Three red lamps shine forward through the nose of a small drone, and this window covers them. Measure from the middle of the opening's foot, on the inner face of the nose wall, with x across and y up. The opening is 33.9 mm wide at its foot and 33.4 mm at its top, 5.25 mm higher, and the wall is 1.2 mm thick. A ledge of the lower body closes the foot. The lamps stand at x = -13.5, 0 and 13.5 on a board 3.3 mm behind the wall, and the space behind the wall is 36 mm wide. The window should lie flush outside, hide the lamps while they are off and show no fastening. 100,000 are needed a year.

The window must pass red light and otherwise look dark, so I mould it from polycarbonate with a deep red tint. It is clear enough for the lamps and tough enough for a nose that hits walls.

The plate is 1.2 mm thick, like the wall, so it ends flush. Its sides lean 3° with those of the opening and leave 0.1 mm a side; it is 33.7 mm wide at the foot and 5.2 mm high.

Something has to hold it from behind. A wing at each end, 1 mm thick and 3.2 mm high, reaches out to x = 17.9 and overlaps the wall's inner face by about 1 mm, where it is cemented. The wings begin at x = 15.2, outside the lamps, so the cement stays out of the light. The gate goes on the end of a wing, where nobody sees its mark.

The model, in CadQuery:

```python
"""Visor. Its origin is the middle of the lower edge of its back; z points forward."""

import math
import cadquery as cq

WALL = 1.0
SHUT_DRAFT = 3  # edges of the notches in which core and cavity shut on each other
LIP_Z = 34
VISOR_HALF, VISOR_TOP, VISOR_THICK, VISOR_WING, VISOR_Z = 16.8, 39.3, 1.2, 17.9, LIP_Z + 0.05


def tan(angle):
    return math.tan(math.radians(angle))


height = VISOR_TOP - VISOR_Z - 0.04
top = VISOR_HALF - 0.2
bottom = top + height * tan(SHUT_DRAFT)  # its ends lean with the opening's
visor = (
    cq.Workplane("XY")
    .polyline([(-bottom, 0), (bottom, 0), (top, height), (-top, height)])
    .close()
    .extrude(VISOR_THICK)
)

# wings, cemented behind the top shell's nose
wing_inner = VISOR_HALF - 1.6
wing_middle = (wing_inner + VISOR_WING) / 2
wings = (
    cq.Workplane("XY")
    .pushPoints([(side * wing_middle, (height - 2) / 2) for side in (-1, 1)])
    .rect(VISOR_WING - wing_inner, height - 2)
    .extrude(-WALL)
)

result = visor.union(wings)
```
